- This is the end of a robot arm, to which users bolt their tools.
- Datum: the arm-side end plane, z = 0, on the axis; z runs toward the tool.
- Last joint: an output disc 72.9 mm across from z = 0 to 8, with eight radial M3 threads at z = 4.3. Two neighbouring ones stand 8° wider apart than even pitch.
- A rubber band 9 wide covers those screws, flush with the 85 mm wrist.
- Loose turns of cable need 64 mm diameter from z = 8 to 17.
- Tool side: ISO 9409-1-50-4-M6, at most 45 from the datum.
- A connector sits in the middle: a 16 mm barrel 8 long, with a 20 mm collar 4 thick behind it. Its face lies 6 below the tool face.
- Loads: 62 N m peak torque and 22 N m bending at the tool face.
- Volume: 200 a year.

Nearly everything here is round about one axis, so the part is turned from 6061-T6 bar and its holes are made on the mill.

The tool face has the standard's 63 mm spigot, 31.5 mm recess, four M6 on a 50 circle and a 6 mm pin hole. The floor behind it is 14 mm thick, which gives the M6 threads 14 mm of length. They are open to the hollow behind, so a tool's screw that reaches in further than 14 mm runs into the cables. The mill therefore engraves "M6, max. 14 deep" on the 85 mm skin, 0.3 mm deep, between the rubber band and the spigot. At peak torque each takes 62/(4 x 0.025) = 620 N across. In the recess 8 mm of floor remains, the length of the connector's barrel, and the collar behind takes the pull of the plug.

The tool face lies at z = 37.5. That leaves a hollow 66 mm wide and 15.5 deep in front of the joint's disc, enough for the cable turns and the collar.

The socket is 73 mm with a 5 mm wall under the band. Screw heads sit in wells 2.4 mm from the bore, so the shanks are sheared.

CAD program (build123d, mm):

```python
"""Tool flange. Here z runs away from the tool, and the arm-side end plane lies at z = -1: the brief's z is -1 - z."""

from dataclasses import dataclass
from build123d import *

CLEAR = {3: 3.4, 4: 4.5, 5: 5.5, 6: 6.6, 8: 9, 10: 11}  # ISO 273, medium
SUNK = 2.24
WELL, WELL_EDGE = {3: 7, 4: 9.2}, 0.8  # drill over an ISO 10642 head that lies deep, and the least metal beside it
RADIAL_SEAT = {3: 2.4, 4: 3.2}  # from a socket's bore to the top of its screws: the heads lie so deep that the shanks are sheared and not bent
EDGE = 0.5  # lead-in chamfer
CLOCKING = 4  # degrees by which two of a link's radial screws stand off the even pitch
DOWN = (Align.CENTER, Align.CENTER, Align.MAX)
FLIP = Rot(180, 0, 0)


def half_section(points):
    """Half of a round piece's section, from (diameter, z) corners; a third number chamfers that corner."""
    corners, spots = [], [Vector(p[0] / 2, 0, p[1]) for p in points]
    for k, (point, spot) in enumerate(zip(points, spots)):
        if len(point) == 2:
            corners.append(spot)
        else:
            corners += [spot + (other - spot).normalized() * point[2] for other in (spots[k - 1], spots[(k + 1) % len(spots)])]
    return Face(Wire.make_polygon([c for k, c in enumerate(corners) if (c - corners[k - 1]).length > 1e-6]))


def bolt_circle(diameter, count, z, start=0.0, facing=1):
    """Places round a circle; their z points out of the face that they stand on."""
    return [Rot(0, 0, start + k * 360 / count) * Pos(diameter / 2, 0, z) * (Location() if facing > 0 else FLIP) for k in range(count)]


def round_about(diameter, count, z):
    """Places round a cylinder's skin, facing outward. The two next to x stand wider apart, so that the pattern fits in one way only."""
    shifts = [CLOCKING, *[0] * (count - 2), -CLOCKING]
    return [Rot(0, 0, (k + 0.5) * 360 / count + shift) * Pos(diameter / 2, 0, z) * Rot(0, 90, 0) for k, shift in enumerate(shifts)]


def drill(places, diameter, depth):
    with Locations(*places):
        Cylinder(diameter / 2, depth, align=DOWN, mode=Mode.SUBTRACT)


def socket_holes(places, thread, wall):
    """Radial holes through a socket's wall, each countersunk at the foot of a well; the places are those of the screws' heads."""
    head, hole, well, seat = SUNK * thread, CLEAR[thread], WELL[thread], RADIAL_SEAT[thread]
    outside, inside = wall - seat + 1, -seat - 1
    with BuildPart(mode=Mode.PRIVATE) as cutter:
        revolve(half_section([(0, outside), (well, outside), (well, (well - head) / 2), (hole, (hole - head) / 2), (hole, inside), (0, inside)]), Axis.Z)
    with Locations(*places):
        add(cutter.part, mode=Mode.SUBTRACT)


def engrave(words, size, diameter, z, depth):
    """Words sunk evenly into a cylinder's skin, on its -y side."""
    with BuildPart(mode=Mode.PRIVATE) as cutter:
        with BuildSketch(Plane.XZ.offset(diameter / 2 + 1)):
            with Locations((0, z)):
                Text(words, size)
        extrude(amount=-diameter / 4)
        Cylinder(diameter / 2 - depth, 2 * diameter, mode=Mode.SUBTRACT)
    add(cutter.part, mode=Mode.SUBTRACT)


TOOL_DROP = 108.5
SEAM = 1  # gap between two links
BAND_T = 1
BOARD_T = 1.6
SHAFT_BEARING_W = 7
TUBE_BEARING_W = 4
SEAL_W = 4
SEAL_WEB = 1
SHIM_T, END_PLAY = 0.45, 0.05  # the motor shaft lies between two shoulders; the shim is picked to leave this play
TUBE_BOND = 0.03
ENCODER_T = 2
ENCODER_GAP = 0.7
ENCODER_ROOM = 6
STANDOFF_H = 8
RACE_PROUD = 0.15  # the output bearing's rings stand over their seats, so that the screws clamp them
LINER_T = 0.5
SENSOR_SPIGOT = 2
TOOL_D, TOOL_SPIGOT, TOOL_SPIGOT_H, TOOL_RECESS, TOOL_CIRCLE, TOOL_PIN = 85, 63, 6.5, 31.5, 50, 6  # ISO 9409-1-50-4-M6
TOOL_FLOOR, TOOL_RECESS_H, TOOL_BORE, TOOL_PIN_DEPTH = 14, 6, 16, 7  # the pin lies captive between two blind holes


@dataclass(frozen=True)
class JointSize:
    """One size of joint, of which the flange uses only a few values. z = 0 is the face of the joint's housing, 1 mm off the flange, and +z runs away from the tool.
    A screw set is (thread, length, count, circle)."""

    number: int  # of the strain wave set
    ratio: int
    rated: float  # N m at the output
    peak: float
    speed: float  # degrees a second
    barrel: float
    wall: float
    stub_z: float
    cap: tuple  # seam height on the axis, seam slope, top height, top slope, edge radius
    band: float
    socket: float
    disc: float  # thickness of the output flange
    boss: float  # the torque sensor's flange, on which the output seal runs
    neck: tuple  # the torque sensor's measuring tube: outside, wall, and the height at which it ends
    radial_screws: tuple
    seat: float  # bore of the housing that takes the cartridge's flange
    cartridge: float
    clamp: float  # thickness of the clamp ring
    clamp_screws: tuple
    disc_screws: tuple
    cup_screws: tuple
    spline_screws: tuple
    dowel: tuple  # one clocks the cartridge in its casting, one the output flange on the torque sensor
    output_seal: float  # its outside
    output_bearing: tuple  # bore, outside, width, static kN, grams
    spline: tuple  # outside, width, pitch diameter, cup length, boss, boss bore, grams
    tube: tuple  # its turned seats, bore, outside as drawn
    hub_bore: float  # of the brake hub, nominal: the outside of the cable tube's bearing
    shaft_bearing: tuple  # bore, outside, seal outside, grams
    shaft_end: float  # seat of the wave generator
    shaft_fit: float  # its interference, and the brake hub's: twice the tolerances of a ground seat and an H6 bore
    v_ring: tuple  # outside, fitted width
    motor: tuple  # outside, stack, length, stator bore, rotor bore, bare rim, N m, grams
    can: float  # outside of the motor housing
    lead_slot: float  # width of the way for the motor's leads
    brake: tuple  # outside, height, N m, grams
    encoder: float  # outside of its rings
    standoff_circle: float
    board: str

    @property
    def bearing_back(self):
        return self.clamp + self.output_bearing[2]

    @property
    def flange_back(self):
        return round(self.clamp_screws[1] - 0.8 * self.clamp_screws[0] + 0.2)

    @property
    def cup_z(self):
        return self.bearing_back + (4 if self.number > 17 else 3)

    @property
    def spline_z(self):
        return self.cup_z + self.spline[3]

    @property
    def motor_face(self):
        return self.spline_z + self.spline[1]

    @property
    def front_bearing(self):
        return self.motor_face + 3 + SEAL_W + SEAL_WEB

    @property
    def end_winding(self):
        return (self.motor[2] - self.motor[1]) / 2

    @property
    def stack_z(self):
        return self.front_bearing + SHAFT_BEARING_W + 1 + self.end_winding

    @property
    def winding_back(self):
        return self.stack_z + self.motor[1] + self.end_winding

    @property
    def rear_bearing(self):
        return self.stack_z + self.motor[1] + 3

    @property
    def brake_z(self):
        return self.rear_bearing + SHAFT_BEARING_W + SHIM_T + END_PLAY + 2

    @property
    def brake_top(self):
        return self.brake_z + self.brake[1]

    @property
    def encoder_z(self):
        return self.brake_top + ENCODER_GAP

    @property
    def tube_bearing_z(self):
        return self.encoder_z + ENCODER_T - TUBE_BEARING_W

    @property
    def shaft_back(self):
        return self.tube_bearing_z - EDGE

    @property
    def nut_z(self):
        return self.encoder_z + 2 * ENCODER_T + ENCODER_GAP

    @property
    def hub_seat(self):
        """The brake hub's bore as ground: the shaft's rear end is pressed into it, and the tube's bearing bonded."""
        return self.hub_bore + TUBE_BOND

    @property
    def board_z(self):
        return self.brake_top + ENCODER_ROOM

    @property
    def plate_z(self):
        return self.board_z + BOARD_T + STANDOFF_H

    @property
    def tube_end(self):
        return self.board_z + BOARD_T + 1

    @property
    def rollers(self):
        """Circle of the output bearing's rollers."""
        return sum(self.output_bearing[:2]) / 2 - 0.5

    @property
    def hub_face(self):
        return self.clamp + SENSOR_SPIGOT + RACE_PROUD

    @property
    def neck_bore(self):
        return self.neck[0] - 2 * self.neck[1]

    @property
    def gauge_z(self):
        return (self.clamp + SENSOR_SPIGOT + self.neck[2]) / 2

    @property
    def flange_face(self):
        return -SEAM - self.disc

    @property
    def link_bore(self):
        """Of the driven link, behind its socket."""
        return self.socket - 7

    @property
    def cup_floor(self):
        return self.cup_z + round(0.084 * self.spline[2], 1)

    @property
    def spline_flange(self):
        """Front of the flange into which the circular spline is screwed."""
        return self.motor_face - self.spline_screws[1]

    @property
    def lined(self):
        """Bore of the cable tube's liner."""
        return self.tube[1] - 2 * LINER_T

    @property
    def throat(self):
        return self.cartridge + 1

    @property
    def ring_back(self):
        return self.flange_back + 3 * self.clamp_screws[0] + 3

    @property
    def groove(self):
        return self.barrel - 2 * BAND_T

    @property
    def screw_line(self):
        """From a socket's end to its radial screws."""
        return max(self.disc / 2, WELL[self.radial_screws[0]] / 2 + WELL_EDGE)


SIZE_17 = JointSize(
    17, 120, 43, 62, 180, barrel=85, wall=4, stub_z=70, cap=(96, 24, 129, 0, 7), band=9, socket=73, disc=8, boss=49, neck=(29, 1.2, 12.5),
    radial_screws=(3, 10, 8), seat=78, cartridge=66, clamp=5.5, clamp_screws=(3, 20, 6, 72), disc_screws=(3, 20, 8, 35),
    cup_screws=(4, 12, 8, 22), spline_screws=(3, 12, 8, 54), dowel=(3, 10), output_seal=60, output_bearing=(40, 65, 10, 10.6, 160),
    spline=(60, 6.5, 43.2, 21.5, 30, 14, 150), tube=(12, 10, 13), hub_bore=18, shaft_bearing=(20, 32, 26, 18), shaft_end=18, shaft_fit=0.04, v_ring=(18, 4.5),
    motor=(50, 16, 24, 35, 26, 1.6, 0.48, 180), can=65, lead_slot=5, brake=(50, 11, 0.5, 110), encoder=26, standoff_circle=58, board="small")


def socket_screws(j, end=0.0):
    """Radial screws of a socket whose end face lies at z = end and looks along +z."""
    return round_about(j.socket + 2 * RADIAL_SEAT[j.radial_screws[0]], j.radial_screws[2], end - j.screw_line)


TOOL_FACE = SIZE_17.stub_z - TOOL_DROP

j, floor, recess = SIZE_17, TOOL_FACE + TOOL_FLOOR, TOOL_FACE + TOOL_RECESS_H
with BuildPart() as flange:
    revolve(half_section([(j.socket, -SEAM, EDGE), (j.groove, -SEAM, EDGE), (j.groove, -SEAM - j.band), (TOOL_D, -SEAM - j.band), (TOOL_D, TOOL_FACE + TOOL_SPIGOT_H, 2),
                          (TOOL_SPIGOT, TOOL_FACE + TOOL_SPIGOT_H), (TOOL_SPIGOT, TOOL_FACE, EDGE), (TOOL_RECESS, TOOL_FACE, EDGE), (TOOL_RECESS, recess),
                          (TOOL_BORE, recess, EDGE), (TOOL_BORE, floor, EDGE), (j.link_bore, floor), (j.link_bore, j.flange_face), (j.socket, j.flange_face)]), Axis.Z)
    socket_holes(socket_screws(j, -SEAM), j.radial_screws[0], (j.groove - j.socket) / 2)
    drill(bolt_circle(TOOL_CIRCLE, 4, floor, 45), 6, TOOL_FLOOR)
    drill(bolt_circle(TOOL_CIRCLE, 1, TOOL_FACE, facing=-1), TOOL_PIN, TOOL_PIN_DEPTH)
    engrave(f"M6, max. {TOOL_FLOOR} deep", 5, TOOL_D, (TOOL_FACE + TOOL_SPIGOT_H - SEAM - j.band) / 2, 0.3)  # a longer screw would run into the cables

result = flange.part
```
